Please design the side link that steers a thigh support. It joins two 8 mm studs whose axes are parallel and 130.1 mm apart. On each stud runs a plain plastic bush, 10 mm outside, with a 15 mm flange and 4.5 mm of length under the flange. The bushes press into your piece, and a clip outside each one keeps the link on its stud. The link swings through about 85° beside the patient's leg, where hands and bedding touch it. The knob that clamps the thigh tube's length is 28 mm across, is turned by hand and reaches out into the link's plane. Its centre lies 59 mm from the lower stud toward the hip and 13 mm below it, measured along the thigh tube and square to it. With the leg stretched, the line between the studs closes to 36° with that tube, above the knob. Pull or push along the line between the studs reaches 170 N if one side takes the whole load. It is wiped with disinfectant. The machine has one link on each side, which makes 4,000 a year.

Flat plate suits two parallel pins in one plane. I use 6061-T6, 4 mm thick, so that the bush's 4.5 mm reaches right through and the bush, not the plate, runs against the stud's shoulder.

The outline is an arc 24 mm wide with full round ends. That leaves 7 mm of metal round each 10 mm seat, supports the whole flange and has no corners to catch bedding. The centre line bows 25 mm off the straight, upward and away from the clamp's knob. With the leg stretched, a straight link would leave 59 × sin 36° + 13 × cos 36° − 14 − 12 = 19 mm beside the knob, which is tight for fingers; the bowed one leaves 34 mm. The price is small: 170 N × 25 mm over 4 × 24² / 6 = 384 mm³ gives 11 MPa, and direct load adds 2 MPa.

The profile is laser-cut, and the seats are reamed in a jig, because a laser edge is too rough for a press fit and the pin distance matters. Tumbling rounds the edges, and anodising stands the wiping. The shape is symmetrical, so one piece serves both sides, always fitted with the bow upward.

The model, in build123d:

```python
"""Curved link."""

import math
from build123d import *

HIP, KNEE = Vector(-462, 680), Vector(-309, 917)
THIGH_SLOPE = 25
REST_SLOPE = 27
THIGH_RISE = 42
LINK_ON_THIGH, LINK_ON_REST, LINK_W, LINK_T, LINK_BOW = 136, 184, 24, 4, 25
PIVOT_BUSH_D = 10


def sin(degrees):
    return math.sin(math.radians(degrees))


def cos(degrees):
    return math.cos(math.radians(degrees))


def polar(length, degrees):
    return Vector(length * cos(degrees), length * sin(degrees))


def swung(point, degrees):
    return Vector(point).rotate(Axis.Z, degrees)


CUT = Mode.SUBTRACT
LOWER_STUD = HIP + swung((LINK_ON_THIGH, THIGH_RISE), THIGH_SLOPE)
UPPER_STUD = KNEE - polar(LINK_ON_REST, REST_SLOPE)
LINK_L = (LOWER_STUD - UPPER_STUD).length

with BuildPart() as link:
    with BuildSketch():
        SlotArc(Edge.make_three_point_arc((0, 0), (LINK_L / 2, LINK_BOW), (LINK_L, 0)), LINK_W)
        with Locations((0, 0), (LINK_L, 0)):
            Circle(PIVOT_BUSH_D / 2, mode=CUT)
    extrude(amount=LINK_T)

result = link.part
```
